- Two of these, one at each end, carry a vibrating track that moves small steel clips along.
- Moving mass: 12 kg in all. A magnet pulls it at 50 Hz; the natural frequency should lie a few hertz above that.
- Travel: about 0.3 mm, without end.
- Each spring stands between a fixed block below and the moving carrier above, on end faces 64 mm wide that lean 8°.
- Screws: two M6, 30 mm apart, at each end; the two rows are 164 mm apart.
- The lower seat ends 18 mm above its screws. The upper one begins 10 mm below its screws.
- Clamp plates 16 mm wide lie under the screw heads.
- Room for the leaf's ends: 10 mm above the upper screws, where the track lies across, and 16 mm below the lower ones, down to the base.
- 40 a year.

The spring's stiffness follows from the frequency. For 52 Hz, 12 kg needs about 1.3 kN/mm, or 0.65 from each leaf.

A leaf held at both ends gives E b t³ / L³. The free length lies between 135 mm, from seat to seat, and 148 mm, from clamp to clamp; I take 142. With G10 at about 18 GPa, a strip 60 mm wide and 12 mm thick gives 0.65 kN/mm. Thickness counts by its cube and the laminate's modulus varies, so the tuning must be tested on the finished track.

At 0.3 mm travel the bending stress is only about 10 N/mm², which suits endless running. Steel of that stiffness would be much thinner, and more highly stressed.

The leaf is sawn from strip to 188 mm and drilled with four 6.6 mm holes. At 60 mm wide it stays inside the 64 mm seats.

The part in CadQuery (millimetres):

```python
"""Track spring. Y runs up the leaf, from 18 below the lower screws; the end with 14 beyond its holes goes down. Z = 0 lies on the seats."""

import cadquery as cq

CLEAR = {3: 3.4, 4: 4.5, 5: 5.5, 6: 6.6, 8: 9, 10: 11, 12: 13.5, 16: 17.5}  # clearance holes

TRACK_SPRING = 12
CLAMP_SCREWS = (-15, 15)
CLAMP_LEVELS = (18, 182)
TRACK_SPRING_SCREWS = [(x, y) for x in CLAMP_SCREWS for y in CLAMP_LEVELS]


def make_track_spring():
    return (
        cq.Workplane("XY")
        .moveTo(0, (4 + 192) / 2)
        .rect(60, 192 - 4)
        .extrude(TRACK_SPRING)
        .pushPoints(TRACK_SPRING_SCREWS)
        .circle(CLEAR[6] / 2)
        .cutThruAll()
    )


result = make_track_spring()
```
